A chest lid made of one wide pine panel tends to cup as the air dries or dampens. This part, used twice per chest (1,200 a year), holds it flat from below.

- Lid: 540 mm front to back, 20 mm thick, grain along the chest's width. It swells about 1.1 percent front to back and must be free to do so.
- The part runs front to back across that grain, centred on the lid's depth.
- When the lid shuts, the part drops between the front and back walls, whose inner faces are 465 mm apart. The hinge pins lie 24.5 mm behind the back wall's inner face and 4.5 mm below the lid's underside.
- Nothing may show on the lid's top.
- Hands and blankets brush past it.

A strip across the grain keeps its length while the lid moves, so it must grip without locking. Planed pine, 45 x 20 mm, is screwed up into the lid at three points. The middle screw sits in a round 4.5 mm hole. The outer two, 180 mm away, run in slots along the batten. The lid moves 180 x 1.1 percent = 2 mm there, and the slots allow 4.5 mm each way.

Washer heads slide on flat seats 12 mm wide and 4 mm deep. With 16 mm of batten above the seat, a 4 x 30 mm screw goes 14 mm into the lid and stops 6 mm below its top.

The length of 430 mm leaves 17.5 mm to each wall with the lid shut, and the front end still clears as the lid swings. The edges of the lower face are eased by 2 mm for hands and blankets. Holes, slots, outline and easing are all routed in one set-up.

CAD program (CadQuery, mm):

```python
"""Batten."""

import cadquery as cq

EASE_R = 2
BATTEN_L = 430
BATTEN_W = 45
BATTEN_T = 20
CLEAR_D = 4.5
SEAT_W, SEAT_DEPTH = 12, 4  # flat seats, on which the washer heads slide
SLOT_W, SLOT_PLAY = 5, 4  # slots let the lid swell each way across its grain
BATTEN_PITCH = 180
SIDES = (-1, 1)
BATTEN_SLOTS = [(s * BATTEN_PITCH, 0) for s in SIDES]


batten = (
    cq.Workplane("XY")
    .box(BATTEN_L, BATTEN_W, BATTEN_T, centered=(True, True, False))
    .edges("<Z")
    .fillet(EASE_R)
    .faces("<Z")
    .workplane(origin=(0, 0, 0))
    .cboreHole(CLEAR_D, SEAT_W, SEAT_DEPTH)
    # Slots along x with a flat seat, entered from z = 0
    .pushPoints(BATTEN_SLOTS)
    .slot2D(2 * SLOT_PLAY + SEAT_W, SEAT_W)
    .cutBlind(-SEAT_DEPTH)
    .pushPoints(BATTEN_SLOTS)
    .slot2D(2 * SLOT_PLAY + SLOT_W, SLOT_W)
    .cutBlind(-BATTEN_T)
)

result = batten
```
